To change the pitch of a tail rotor, a lever pushes this part along the rotor's shaft. The part stands still and passes the push through a ball bearing to a sleeve that spins at 6,650 rpm.

The datum is the shaft's axis and the plane of the lever's ball. The ball's centre lies 26.6 mm from the axis. Its stud has an M3 thread 4.5 mm long and puts the ball 8.6 mm above its seat. The bearing is 10 x 19 x 5 mm, centred 1 mm from that plane toward the boom. Spinning bosses of 12.5 mm diameter reach its inner ring from both sides; the blades lie on the side away from the boom.

The blades pull the bearing steadily toward themselves. The lever can push or pull with 200 N. It lives outdoors, and we build 40 a year.

The steady pull runs toward the blades, so the solid shoulder belongs on that side. The bearing's seat opens toward the boom. There two M3 screws, 12.2 mm from the axis, hold thick washers that overlap the outer ring by 1.8 mm and miss the inner one. Nothing then depends on the press fit.

I mill the ring from 6061 plate, 7 mm thick: 5 mm for the bearing and 2 mm of shoulder. The shoulder's bore is 16.5 mm, 2 mm clear of the spinning boss all round. The outline is a rounded diamond, widest where the two screws sit.

An 8 mm wide lug reaches out to 18 mm, where the ball stud screws in. The lever's 200 N acts 14.6 mm beyond the lug's root and bends it with 2,900 / 65 = 45 MPa, far below yield.

The brief's M3 stud is too weak. Its 2.5 mm neck begins 4.6 mm below the ball's centre, where 200 N bends it with 920 / 1.53 = 600 MPa; stainless steel of class 70 yields at 450 MPa. So I tap the lug M4, and ask the lever's designer for an M4 stud with a 3.5 mm neck and the same ball, height and thread length: 920 / 4.2 = 220 MPa. The thread is 4.9 mm deep and its core hole only 7 mm, so that it doesn't break into the bearing's seat.

The model, in FreeCAD:

```python
"""Slider ring."""

import FreeCAD as App
import Part
from FreeCAD import Vector

PITCH = {2.5: 0.45, 3: 0.5, 4: 0.7, 5: 0.8, 6: 1.0}
LEAD_IN = 0.4
PRESS = 0.01
CUTTER_R = 3.2  # inside corners left by a 6 mm cutter
BEARINGS = {"685": (5, 11, 5), "688": (8, 16, 5), "6800": (10, 19, 5), "6900": (10, 22, 6), "6902": (15, 28, 7), "6803": (17, 26, 5), "6806": (30, 42, 7)}
SLIDER_KEEPER_R = 12.2
Y = Vector(0, 1, 0)
Z = Vector(0, 0, 1)


def polar(radius, count, first=0, z=0):
    return [App.Rotation(Z, first + k * 360 / count).multVec(Vector(radius, 0, z)) for k in range(count)]


def outline(corners, amount):
    """A polygon with rounded corners, extruded both ways; a third number is that corner's own radius."""
    points = [Vector(x, y, -amount) for x, y, r in corners]
    shape = Part.Face(Part.makePolygon(points + points[:1])).extrude(Vector(0, 0, 2 * amount))
    for x, y, r in corners:
        if r:
            edges = [e for e in shape.Edges if e.CenterOfMass.distanceToPoint(Vector(x, y, 0)) < 0.01]
            shape = shape.makeFillet(r, edges)
    return shape


def drilled(part, places, d, depth, up=Z):
    for place in places:
        part = part.cut(Part.makeCylinder(d / 2, depth, place, up * -1))
    return part


def tapped(part, places, d, depth, up=Z):
    """Blind threads: the core hole goes three pitches deeper."""
    part = drilled(part, places, d, depth, up)
    return drilled(part, places, round(d - PITCH[d], 1), depth + 3 * PITCH[d], up)


def seat(part, places, d, depth):
    """A bore with a lead-in."""
    part = drilled(part, places, d, depth)
    for place in places:
        part = part.cut(Part.makeCone(d / 2, d / 2 + LEAD_IN, LEAD_IN, place - Z * LEAD_IN, Z))
    return part


def bearing_seat(part, places, size):
    return seat(part, places, BEARINGS[size][1] - PRESS, BEARINGS[size][2])


SLIDER_LUG = 18


def make_slider_ring():
    """The blades pull its bearing against the shoulder; two washers shut the seat on the boom's side."""
    ring = outline([(-19.5, 0, 4.5), (0, -15.2, 12), (19.5, 0, 4.5), (0, 15.2, 12)], 3.5)
    lug = outline([(-4, 0, 0), (4, 0, 0), (4, SLIDER_LUG, 1), (-4, SLIDER_LUG, 1)], 3.5)
    ring = ring.fuse(lug).removeSplitter()
    corners = [
        e for e in ring.Edges
        if abs(e.BoundBox.ZLength - 7) < 0.01
        and abs(abs(e.CenterOfMass.x) - 4) < 0.01
        and e.CenterOfMass.y < 12
    ]
    ring = ring.makeFillet(CUTTER_R, corners)
    ring = drilled(ring, [Vector(0, 0, 3.5)], 16.5, 7)
    ring = bearing_seat(ring, [Vector(0, 0, 3.5)], "6800")
    ring = drilled(ring, polar(SLIDER_KEEPER_R, 2, z=3.5), 3, 7)  # M3
    ring = tapped(ring, [Vector(0, SLIDER_LUG, 0)], 4, 4.9, Y)  # the core hole, 7 mm deep, stays clear of the bearing's seat
    return ring


result = make_slider_ring()
Part.show(result)
```
